Wanted: the output half of a small slip clutch, which hands the motor's torque to a toy's arm. Datum is the plane where the clutch faces mesh, with distances toward the arm.

Against it presses an acetal ring with 12 V-shaped teeth, flanks at 30 degrees, 22 mm outside and 3.3 mm wide, with up to 11 N. The splined sleeve that the ring slides on, 14 mm across, reaches 0.5 mm past the datum. The part turns on a 3.96 mm steel shaft end, and a clip at 10.6 mm stops it. The arm's hub starts at 4 mm and has a hexagon socket, 9.07 mm across flats at its far end and slightly wider toward you. The hub must stay free to slide along the axis, so that pulling the arm never loads the clutch. Torque reaches 0.18 N m as the clutch slips. Greased, indoors, 80,000 a year.

The mating ring fixes the face: twelve teeth with 30 degree flanks, turned by half a pitch so that they fill its gaps. The flanks all run toward the axis, so they touch over the ring's full width. Flat tips let the faces part after a short lift.

The ring is acetal, so this half is PA6, an unlike pair that ratchets with less wear. Moulding forms teeth, key and bore together.

Behind the teeth a disc ends at 3.5 mm, half a millimetre short of the hub. Inside the ring of teeth it is hollowed to 1.3 mm, which clears the sleeve by 0.8 mm and leaves 2.2 mm of disc. From it a hexagon key, 8.9 mm across flats at its end as moulded, runs to 10.55 mm and bears on the clip, which takes the spring's force. The key only turns the hub, and has the same slight taper as the socket, so that the hub can move outward. It starts with 0.17 mm of play. PA6 swells by about 0.7 % in room air, or 0.06 mm here, so about 0.1 mm remains; a 9 mm key would start with only 0.07 mm, and the hub could bind. About 6.5 mm of it engages, ample for 0.18 N m. The bore widens from 4.15 mm at the hollow to 4.34 mm at the clip, so the crown turns freely when the clutch slips.

The part in build123d (millimetres):

```python
"""Clutch crown. Turns on the shaft's round end; its hexagon is the key of the shoulder hub.

z = 0 is the plane where the clutch faces mesh, and the arm lies toward -z. GROOVE_X and CLUTCH_X are measured from the middle of the shaft."""

import math
from build123d import *

DRAFT = 0.6
SHAFT_D = 4
GROOVE_X = 57.6
CLUTCH_X = 47
CLUTCH_R = 11
CLUTCH_TEETH = 12
TOOTH_WIDE = 3.3
TOOTH_FLANK = 30
KEY_AF = 8.9  # as moulded; nylon swells by 0.06 in room air, and the hub's socket is 9.07
CUT = Mode.SUBTRACT


def tan(degrees):
    return math.tan(math.radians(degrees))


def rod(d, start, end, draft=DRAFT):
    """A round boss or hole, d across at start, that widens toward end by its draft."""
    start, end = Vector(start), Vector(end)
    plane, long = Plane(start, z_dir=end - start), (end - start).length
    return Solid.make_cone(d / 2, d / 2 + long * tan(draft), long, plane) if draft else Solid.make_cylinder(d / 2, long, plane)


def turned(*corners):
    """A body of revolution about z; a third number rounds that corner of its profile."""
    with BuildPart() as part:
        with BuildSketch(Plane.XZ) as profile:
            Polygon(*(c[:2] for c in corners), align=None)
            for r, z, *radius in corners:
                if radius:
                    fillet(profile.vertices().sort_by_distance((r, z, 0))[0], radius[0])
        revolve(axis=Axis.Z)
    return part.part


def hexagon(af, start, end, draft=DRAFT):
    """A hexagon along z, af across its flats at start, with corners on x."""
    with BuildPart() as part:
        with BuildSketch(Plane.XY.offset(start)):
            RegularPolygon(af / 2, 6, major_radius=False)
        extrude(amount=end - start, taper=-draft)
    return part.part


def face_teeth(phase):
    """A disc whose ring of V teeth looks along +z; all flanks run to the centre, so that two rings mesh fully."""
    pitch, far, inner = 360 / CLUTCH_TEETH, CLUTCH_R + 1, CLUTCH_R - TOOTH_WIDE
    flank, rise = far * tan(pitch / 2) * 0.95, tan(pitch / 2) * tan(TOOTH_FLANK) / 2
    with BuildPart() as ring:
        add(turned((0, -3.5), (CLUTCH_R, -3.5), (CLUTCH_R - 0.05, 0.75 * rise * CLUTCH_R), (inner + 0.05, 0.75 * rise * inner), (inner, -1.3), (0, -1.3)))
        mouth = Wire.make_polygon([(far, 0, -rise * far), (far, flank, 0.9 * rise * far), (far, -flank, 0.9 * rise * far)])
        with PolarLocations(0, CLUTCH_TEETH, phase + pitch / 2):
            add(Solid.make_loft([mouth, mouth.transform_geometry(Matrix([[0.5 * (i == k) for k in range(4)] for i in range(3)]))], ruled=True).moved(Pos(0, 0, -0.01)), mode=CUT)
    return ring.part


with BuildPart() as crown:
    add(face_teeth(180 / CLUTCH_TEETH))
    add(hexagon(KEY_AF, CLUTCH_X - GROOVE_X + 0.05, -3))
    add(rod(SHAFT_D + 0.12, (0, 0, 0), (0, 0, -14)), mode=CUT)

result = crown.part
```
